On a shock absorber's tube, threaded M52 x 1.5 outside, a ring carries the coil spring and is turned to set preload. Your part keeps that ring from creeping. It sits on the same thread, on the side away from the spring, and is jammed against the ring's flat back.

Take that back face as zero. The spring ring is 74 mm across, with spanner notches cut in its rim down to a 68 mm circle. The rider uses one hook spanner for both and must be able to tell the two rims apart by feel. If the spring ring's thread has play, the whole spring load of 9.7 kN can come through to yours. The tube is aluminium. Grit, salt, vibration; 1,500 a year.

A jam ring needs a clean contact face, enough thread for the load, and a hold for the spanner. I make it 6 mm thick in all and 74 mm across like its neighbour, with twelve notches 6.5 mm wide and 3 mm deep for the same hook spanner.

The contact face is a raised land, 66 mm across and 0.8 mm high. It lies inside the 68 mm circle of the other ring's notches, so it meets an unbroken face, and it leaves a 0.8 mm gap between the rims that a finger or spanner can find.

If all 9.7 kN came through, the thread would see about 9,700 / (π x 51 x 6 / 2) = 20 MPa in shear, so 6061-T6 is ample and light. It is turned from tube, threaded, and notched with 1.5 mm corner radii that a cutter leaves anyway.

The model, in CadQuery:

```python
"""Preload lock ring.

Z = 0 is the face away from the spring; the land's top, at Z = 6, meets the spring ring's back, the brief's zero.
"""

import cadquery as cq

TUBE_THREAD = (52, 1.5)
RING_D = 74
LOCK_T = 6
LOCK_FACE_D = 66
LOCK_FACE_H = 0.8
NOTCHES, NOTCH_W, NOTCH_DEPTH, NOTCH_R = 12, 6.5, 3, 1.5

thread = TUBE_THREAD
thickness = LOCK_T - LOCK_FACE_H
collar_d = LOCK_FACE_D
collar_h = LOCK_FACE_H

ring = (
    cq.Workplane("XY")
    .circle(RING_D / 2)
    .extrude(thickness)
    .edges("%CIRCLE")
    .chamfer(0.4)
    .faces(">Z")
    .workplane()
    .circle(collar_d / 2)
    .extrude(collar_h)
    .faces(">Z")
    .edges()
    .chamfer(0.3)
    .faces(">Z")
    .workplane()
    .hole(thread[0])
    .edges(cq.selectors.RadiusNthSelector(0))
    .chamfer(0.3)
)

notches = (
    cq.Workplane("XY")
    .polarArray(RING_D / 2 - NOTCH_DEPTH + NOTCH_W / 2, 0, 360, NOTCHES)
    .rect(NOTCH_W, NOTCH_W)
    .extrude(thickness)
    .edges("|Z")
    .fillet(NOTCH_R)
)

result = ring.cut(notches)
```
